Three motors in a robot vacuum, two for the wheels and one for the brush rollers, each need the same first gear on their shaft.

- Datum: the side of the mating gear that faces the motor.
- Shaft: 2.3 mm, knurled, ending 3.6 mm beyond the datum. The gear must come to rest at the right depth without a gauge.
- Mate: acetal, module 0.6, 48 teeth, 20° pressure angle, 3 mm wide, on a centre distance of 18.0 mm.
- Torque: up to 15 mN·m when a roller jams; speed up to 9,500 rpm, in both directions.
- It runs in grease inside a closed case, and should be quiet.
- Quantity: 900,000 a year.

The centre distance fixes the tooth count: 2 × 18 / 0.6 = 60 teeth in all, less 48, leaves 12. Moulded acetal runs quietly in grease and needs no finishing.

A jam puts 15 / 3.6 = 4.2 N on a tooth. At worst it acts at the tip, along a line that crosses the tooth's middle 1.27 mm above a root 0.78 mm thick. Over the 3 mm mesh that is 6 × 4.2 × 1.27 / (3 × 0.78²) = about 17.5 MPa at the root, which acetal, with a strength of some 65 MPa, bears easily. But in a sharp root corner that would rise about threefold, past 50 MPa, and there acetal cracks first. So each corner has a radius of 0.15 mm, a fifth of the root's thickness, with which the stress rises only some 1.6 times, to 28 MPa. The radius ends 2.98 mm from the axis, still below the tips of the mate's teeth, which reach in to 3.0 mm. The teeth are thinned by a tenth of the module so that they do not bind.

The bore is blind, 3.6 mm deep under a 1 mm end, and the shaft's end stops the press at the right depth. At 2.27 mm it is 0.03 mm smaller than the shaft, so the knurl bites, and a chamfer starts it straight. Between bore and tooth roots 1.7 mm of material remains to hold the press fit. All teeth lie in one half of the mould, so no parting line crosses them.

CAD program (FreeCAD, mm):

```python
"""Motor pinion."""

import math
import FreeCAD as App
import Part
from FreeCAD import Vector

LEAD_IN = 0.3  # chamfer of pins, bores and seats
FINE = 0.6
PINION = 12
PINION_BORE = 3.6  # deep; the shaft's end stops the press
ROOT_R = 0.15  # in the corners of the tooth roots, where acetal cracks first
MOTOR_SHAFT = 2.3


def step(length, angle):
    return Vector(length * math.cos(math.radians(angle)), length * math.sin(math.radians(angle)), 0)


def contour(*points):
    """A closed outline of lines; a point in a list of its own is passed on an arc."""
    points = [*points, points[0]]
    edges = []
    for k, (a, b) in enumerate(zip(points, points[1:])):
        if isinstance(b, list):
            edges.append(Part.Arc(a, b[0], points[k + 2]).toShape())
        elif not isinstance(a, list):
            edges.append(Part.LineSegment(a, b).toShape())
    return Part.Face(Part.Wire(edges))


def teeth(module, count):
    """An involute spur gear of 20 degrees with a tooth on +x; each tooth is thinned by a tenth of the module."""
    pitch, involute, pressure = module * count / 2, lambda a: math.degrees(math.tan(a) - a), math.radians(20)
    base, root, tip = pitch * math.cos(pressure), pitch - 1.25 * module, pitch + module
    half = lambda r: math.degrees((math.pi / 2 - 0.1) / count) + involute(pressure) - involute(math.acos(min(base / r, 1)))
    points = []
    for k in range(count):
        at = lambda r, side: step(r, 360 * k / count + side * half(r))
        flank = lambda side: [at(root, side), at(base, side), [at(pitch, side)], at(tip, side)]
        points += flank(-1) + flank(1)[::-1]
    return contour(*points)


def pinion(shaft):
    gear = teeth(FINE, PINION).extrude(Vector(0, 0, PINION_BORE + 1))
    # the corners that lie below the tips of the mate's teeth
    roots = [e for e in gear.Edges
             if e.BoundBox.ZLength > PINION_BORE
             and math.hypot(e.CenterOfMass.x, e.CenterOfMass.y) < FINE * (PINION / 2 - 1)]
    gear = gear.makeFillet(ROOT_R, roots)
    r = (shaft - 0.03) / 2
    gear = gear.cut(Part.makeCylinder(r, PINION_BORE))
    return gear.cut(Part.makeCone(r + LEAD_IN, r - 0.2, LEAD_IN + 0.2))


result = pinion(MOTOR_SHAFT)
Part.show(result)
```
